This part holds the lower ends of a toy buggy's two kingpins. Take the datum midway between them, at the level where two chassis posts end; y runs across the car.

- Posts: at y = ±17.7 mm, 8.9 mm in diameter at the end, where the edge has a 0.3 mm chamfer, each with a 1.6 mm pilot 4.9 mm deep for a 2 x 6 tapping screw from below.
- Kingpins: acetal, 2.9 mm in diameter, at y = ±30 mm, reaching 2.1 mm below the datum. They turn 20 degrees each way by hand.
- The knuckles' lower shoulders, 7 mm across, sit 0.15 mm above the datum and must stay free.

When a child leans on the car, each kingpin pushes outward with about 12 N. Both pins must find their holes together at assembly. Dry use, indoors and in the sun. We need 50,000 a year.

The part is a flat link between four points, so I make it a 1.5 mm ABS plate from a two-plate mould.

It is 14 mm wide between the posts and narrows to an eye of 8.5 mm at each kingpin. The bores are 3.15 mm, a running fit of 0.25 mm. A chamfer of 0.6 mm at each mouth guides both pins in at once and leaves 0.9 mm of straight bore. At 12 N that is 12 / (2.9 x 0.9) = 4.6 MPa of bearing pressure, which is low for ABS.

The screws pass through 2.3 mm holes, too loose to place the kingpins. So a collar 1.3 mm high, with a 9.1 mm bore, fits round each post to centre the plate with about 0.2 mm of play. Its 0.5 mm mouth chamfer leaves 0.8 mm of straight bore, and the post's own chamfer takes up 0.3 mm of that, so 0.5 mm sits on each post. A collar only 0.8 mm high would have no straight length left: it would meet the post edge to edge, and 0.1 mm more on either chamfer would double the play. The collars end more than 3 mm short of the knuckles. A 6 mm screw bites 4.5 mm into its post and stays clear of the pilot's floor.

The part in build123d (millimetres):

```python
"""Steering plate. z points up, and the datum at the posts' ends lies at z = 16.7."""

from itertools import pairwise
from build123d import *

EDGE_R = 0.5
GAP = 0.1
RUN = 0.25
CLEAR_D = 2.3
LEAD_IN = 0.3
WIDE_LEAD_IN = 0.6
POST_Y = 17.7
POST_D = 9
EYE_D = 8.5
KINGPIN_Y = 30
PIN_D = 2.9
PLATE_LOW, PLATE_TOP, COLLAR_D, COLLAR_H = 15.2, 16.7, 11.2, 1.3  # the collar's and the post's chamfers take 0.8 of its height
PLATE_EDGE, PLATE_R = [(-7, 21), (-3.4, 29), (3.4, 29), (7, 21)], 3
SIDES = (-1, 1)


def level(z):
    return Plane.XY.offset(z)


def flipped(points):
    return [(x, -y) for x, y in points]


def whole(half):
    """An outline from its right half."""
    return half + [p for p in flipped(half)[::-1] if p[1]]


def paired(x, y):
    return [(x, -y), (x, y)]


def outline(points, radius=0):
    """A polygon with rounded corners, facing up."""
    turn = sum(a[0] * b[1] - b[0] * a[1] for a, b in pairwise([*points, points[0]]))
    with BuildSketch() as shape:
        Polygon(*(points if turn > 0 else points[::-1]), align=None)
        if radius:
            fillet(shape.vertices(), radius)
    return shape.sketch


def lead_in(diameter, size=LEAD_IN):
    """The chamfer at the mouth of a hole that runs from z = 0 downward."""
    with BuildPart() as mouth:
        Cone(diameter / 2, diameter / 2 + size, size, align=(Align.CENTER, Align.CENTER, Align.MAX))
    return mouth.part


with BuildPart() as plate:
    with BuildSketch(level(PLATE_LOW)):
        add(outline(whole(PLATE_EDGE), PLATE_R))
        with Locations(paired(0, KINGPIN_Y)):
            Circle(EYE_D / 2)
            Circle((PIN_D + RUN) / 2, mode=Mode.SUBTRACT)
        with Locations(paired(0, POST_Y)):
            Circle(CLEAR_D / 2, mode=Mode.SUBTRACT)
    extrude(amount=PLATE_TOP - PLATE_LOW)
    # Collars that centre it on the chassis posts
    with BuildSketch(level(PLATE_TOP)):
        with Locations(paired(0, POST_Y)):
            Circle(COLLAR_D / 2)
            Circle((POST_D + GAP) / 2, mode=Mode.SUBTRACT)
    extrude(amount=COLLAR_H)
    for y, z, diameter, size in ((POST_Y, PLATE_TOP + COLLAR_H, POST_D + GAP, EDGE_R), (KINGPIN_Y, PLATE_TOP, PIN_D + RUN, WIDE_LEAD_IN)):
        with Locations([(0, side * y, z) for side in SIDES]):
            add(lead_in(diameter, size), mode=Mode.SUBTRACT)

result = plate.part
```
